Each long side of a black plastic cooler has a recess for a mounting bracket. When no bracket is used, the recess needs a neat filler, flush on top and at the side. There are two per cooler, 3,000 a year.

Datum: the middle of the body's upper outer edge, which has a 0.4 mm chamfer. The recess is 20.4 mm wide. On top it is 2 mm deep and reaches 11.2 mm inward, ending in 4.2 mm corners. At the side it is 2.2 mm deep and runs 15.2 mm down. An M3 tapped hole goes down 6.75 mm inward from the edge, for a 90 degree countersunk screw with a 5.5 mm head.

The only load is a hand gripping the cooler by its long sides. The part is in plain view whenever the server is open.

The recess turns a corner, so the filler is an L, and stock aluminium angle of 15 x 15 x 2 mm already has that section. It is sawn to 19.8 mm, leaving 0.3 mm at each end. One leg keeps its full 15 mm and the other is trimmed to 11.

The 2 mm thickness brings the top flush. At the side 0.2 mm stays free behind the leg and below it, so the flange seats first. The flange ends in 4 mm corners to suit the recess, and the outer edge carries the body's 0.4 mm chamfer.

One 3.4 mm hole takes the screw. Its countersink is 6.4 mm wide and 1.5 deep, which sinks the head slightly and leaves a 0.5 mm land, so the hole has no knife edge. Tumbling takes off the burrs before clear anodising.

CAD program (CadQuery, mm):

```python
"""Cover. The origin is the middle of the upper outer edge; the flange points to +y."""

import cadquery as cq

WIDTH = 75.5
EDGE = 0.4
HEAD_RIM, HEAD_SINK = 0.4, 0.05
COVER_L, COVER_W, COVER_H, COVER_R = 19.8, 11, 15, 4
COVER_T = 2
COVER_SCREW_Y = 31
COVER_SCREW_HEAD = 5.5
COVER_HOLE = 3.4


def countersink(head):
    return head + 2 * (HEAD_RIM + HEAD_SINK)


section = [
    (EDGE, 0),
    (0, -EDGE),
    (0, -COVER_H),
    (COVER_T, -COVER_H),
    (COVER_T, -COVER_T),
    (COVER_W, -COVER_T),
    (COVER_W, 0),
]

cover = (
    cq.Workplane("YZ")
    .polyline(section)
    .close()
    .extrude(COVER_L / 2, both=True)
    .edges("|Z")
    .edges(">Y")
    .fillet(COVER_R)
    .copyWorkplane(cq.Workplane("XY"))
    .pushPoints([(0, WIDTH / 2 - COVER_SCREW_Y)])
    .cskHole(COVER_HOLE, countersink(COVER_SCREW_HEAD), 90)
)

result = cover
```
